Sixteen capacitors in a drone's motor controller must lose their heat to the aluminium case above them. This part fills the space between.

- The case has a well 44 x 44 mm with 5.5 mm corners. From one end wall, capacitor centres lie at 5.7, 16.3, 26.9 and 37.5 mm; across, at ±5.3 and ±15.9 mm from the middle.
- Each capacitor is 10 mm in diameter. The gap from its top to the well's floor is 1.5 mm, and their heights vary a little.
- Heat: 0.35 W each in hover, 1.4 W at full throttle. Keep the rise across the part below about 10 K.
- The capacitors stand on soldered legs, so the pressure must stay gentle.
- It has to stay in the well while the board is fitted from below.
- 800 a year.

Uneven tops and a gentle push call for something soft, so this is a ceramic-filled silicone gap filler of 3 W/mK, cut by laser from sheet. Its own tack holds it in the well.

The sheet is 2 mm thick in a 1.5 mm gap. The 25% squeeze takes up differences in height. Under one capacitor, 1.4 W through 1.5 mm and 78.5 mm2 makes a rise of 1.4 x 0.0015 / (3 x 78.5e-6) = 9 K, before contact losses; in hover it is 2 K.

One square of 42 x 42 mm serves all sixteen, which is quicker to place than separate discs. It leaves 1 mm to the walls all round, and its 4.5 mm corners follow the well's. The silicone that is pressed aside can move into that margin and between the capacitors. The first row overhangs the edge by 0.3 mm, a negligible part of its area.

The model, in build123d:

```python
"""Capacitor pad. x counts from the front end of the controller's case: the end wall that the capacitors are measured from lies at x = 66. y = 0 is the well's middle, and z = 0 the face toward the capacitors."""

from build123d import *

ROOM_X = (6, 110)
WELL_X, WELL_W, WELL_CORNER = (66, ROOM_X[1]), 44, 5.5  # for the capacitors
CAN_PAD_T = 2


def oblong(xs, width, radius):
    """A rounded rectangle between two x, about the controller's middle."""
    with BuildSketch(mode=Mode.PRIVATE) as shape:
        with Locations((sum(xs) / 2, 0)):
            RectangleRounded(xs[1] - xs[0], width, radius)
    return shape.sketch


with BuildPart() as pad:
    extrude(oblong((WELL_X[0] + 1, WELL_X[1] - 1), WELL_W - 2, WELL_CORNER - 1), amount=CAN_PAD_T)

result = pad.part
```
